Three equal gears round one pinion drive the cranks of a robot-joint reducer. Heights run from the gear's lower face.

- Pinion: 15 teeth, module 1.75, 20°, profile shift +0.3, on a centre distance of 63 mm. The gear must turn 3.8 times slower.
- Crank: 22-tooth involute spline, module 1.25, 30 mm size. Circlips 1.5 mm thick hold the gear, one below height 0 and one from 11 to 12.5. The upper one measures 40 mm over its lugs, and more while it is spread over the shaft.
- Each gear runs in a 108 mm pocket. Nothing may stand above 15.
- Load is 87 N m at a start, reversing. No play is allowed on the spline; up to 0.1 mm is allowed between the teeth.
- All three cranks must point the same way when assembled.
- 9,000 a year are needed.

A ratio of 3.8 from 15 teeth gives 57. The sum of 72 divides by three, so three identical gears mesh in the same attitude. A shift of −0.3 answers the pinion's +0.3 and keeps the 63 mm centre distance. The tips come to 102.2 mm, 2.9 clear of the pocket.

The blank is forged in 16MnCr5, turned, broached, hobbed and carburised. The teeth are left as hardened and hobbed 0.05 mm thin, which spends half the allowed play and saves grinding.

The face is 14 mm wide. A recess of 44.5 mm, 3 deep, drops the upper circlip inside it. The spline is 0.02 mm tight on its teeth and pressed on, so reversing torque finds no play. A 4 mm index hole in the back clocks broach and hob, so each tooth stands right to the spline. The web also has a shallow channel and four 6.5 mm holes.

The part in FreeCAD (millimetres):

```python
"""Spur gear."""

import FreeCAD as App
import Part
from FreeCAD import Vector
from math import acos, cos, degrees, pi, radians, sin, tan

FINE_EDGE = 0.3
LEAD_IN = 1
MODULE = 1.75
PRESSURE_ANGLE = 20
GEAR_TEETH = 57
SHIFT = 0.3  # plus on the pinion, minus on the spur gears
BACKLASH = 0.05
SPLINE_TEETH, SPLINE_MODULE, SPLINE_ANGLE, SPLINE_D = 22, 1.25, 20, 29.8  # JIS D 2001 spline, 30 x 22 x 1.25
SPLINE_SHIFT = 0.8
SPLINE_BORE, SPLINE_PRESS = 27.5, 0.02  # on the teeth: gears and cranks are gauged after hardening and paired to this fit
GEAR_W = 14
GEAR_RECESS_D, GEAR_RECESS, GEAR_RECESS_FILLET = 44.5, 3, 0.8
WEB_D0, WEB_D1, WEB_DEPTH = 59, 84, 0.6
WEB_HOLES, WEB_HOLE_D, WEB_CIRCLE_D = 4, 6.5, 70
WEB_SINK_D = 8.5  # on the two in line with the first tooth
INDEX_D = 4
INDEX_DEPTH = 5
GEAR_INDEX_R = 26
UP, DOWN = Vector(0, 0, 1), Vector(0, 0, -1)


def polar(r, angle):
    return r * cos(radians(angle)), r * sin(radians(angle))


GEAR_INDEX_AT = [(GEAR_INDEX_R, 0)]
WEB_AT = [polar(WEB_CIRCLE_D / 2, k * 360 / WEB_HOLES) for k in range(WEB_HOLES)]


def tip_d(teeth, shift):
    return MODULE * (teeth + 2 + 2 * shift)


def half_tooth(module, teeth, angle, shift, thinner, r):
    """Half the angle that an involute tooth spans at radius r."""
    base = module * teeth / 2 * cos(radians(angle))
    at_r = acos(min(base / r, 1))
    thickness = module * (pi / 2 + 2 * shift * tan(radians(angle))) - thinner
    return degrees(thickness / (module * teeth) + tan(radians(angle)) - radians(angle) - tan(at_r) + at_r)


def toothed(module, teeth, angle, shift, thinner, tip, root=None):
    """The outline of a wheel with involute teeth, the first on +X."""
    root = root or module * (teeth - 2.5 + 2 * shift)
    foot = max(root - 0.1, module * teeth * cos(radians(angle))) / 2
    radii = [foot + (tip / 2 - foot) * (k / 5) ** 1.5 for k in range(6)]
    left = [Vector(*polar(r, half_tooth(module, teeth, angle, shift, thinner, r)), 0) for r in radii]
    flank = Part.BSplineCurve()
    flank.interpolate(left)

    # the flank starts where it leaves the root circle
    low, high = flank.FirstParameter, flank.LastParameter
    for _ in range(60):
        middle = (low + high) / 2
        if flank.value(middle).Length < root / 2:
            low = middle
        else:
            high = middle
    start = flank.value(high)
    left_edge = flank.toShape(high, flank.LastParameter)
    right_edge = left_edge.mirror(Vector(0, 0, 0), Vector(0, 1, 0))

    end = left[-1]
    tip_arc = Part.Arc(Vector(end.x, -end.y, 0), Vector(tip / 2, 0, 0), end).toShape()
    next_start = App.Rotation(UP, 360 / teeth).multVec(Vector(start.x, -start.y, 0))
    root_arc = Part.Arc(start, Vector(*polar(root / 2, 180 / teeth), 0), next_start).toShape()

    edges = []
    for k in range(teeth):
        for edge in (right_edge, tip_arc, left_edge, root_arc):
            edges.append(edge.rotated(Vector(0, 0, 0), UP, k * 360 / teeth))
    return Part.Face(Part.Wire(edges))


def spline_hole():
    return toothed(SPLINE_MODULE, SPLINE_TEETH, SPLINE_ANGLE, SPLINE_SHIFT, SPLINE_PRESS, SPLINE_D + 0.4, SPLINE_BORE)


tip = tip_d(GEAR_TEETH, -SHIFT)
gear = toothed(MODULE, GEAR_TEETH, PRESSURE_ANGLE, -SHIFT, BACKLASH, tip).extrude(Vector(0, 0, GEAR_W))

recess_z = GEAR_W - GEAR_RECESS
gear = gear.cut(Part.makeCylinder(GEAR_RECESS_D / 2, GEAR_RECESS, Vector(0, 0, recess_z)))
gear = gear.makeFillet(GEAR_RECESS_FILLET, [e for e in gear.Edges if abs(e.CenterOfMass.z - recess_z) < 1e-4])

web_z = GEAR_W - WEB_DEPTH
web = Part.makeCylinder(WEB_D1 / 2, WEB_DEPTH, Vector(0, 0, web_z))
web = web.cut(Part.makeCylinder(WEB_D0 / 2, WEB_DEPTH, Vector(0, 0, web_z)))
gear = gear.cut(web)

for x, y in WEB_AT:
    gear = gear.cut(Part.makeCylinder(WEB_HOLE_D / 2, GEAR_W, Vector(x, y, web_z), DOWN))
for x, y in WEB_AT[::2]:
    gear = gear.cut(Part.makeCone(WEB_SINK_D / 2, 0, WEB_SINK_D / 2, Vector(x, y, web_z), DOWN))
for x, y in GEAR_INDEX_AT:
    sink_r = INDEX_D / 2 + FINE_EDGE
    gear = gear.cut(Part.makeCylinder(INDEX_D / 2, INDEX_DEPTH, Vector(x, y, 0)))
    gear = gear.cut(Part.makeCone(sink_r, 0, sink_r, Vector(x, y, 0)))

gear = gear.cut(spline_hole().extrude(Vector(0, 0, GEAR_W)))
gear = gear.cut(Part.makeCone(SPLINE_BORE / 2 + LEAD_IN, SPLINE_BORE / 2 - LEAD_IN, 2 * LEAD_IN))

result = gear
Part.show(result)
```
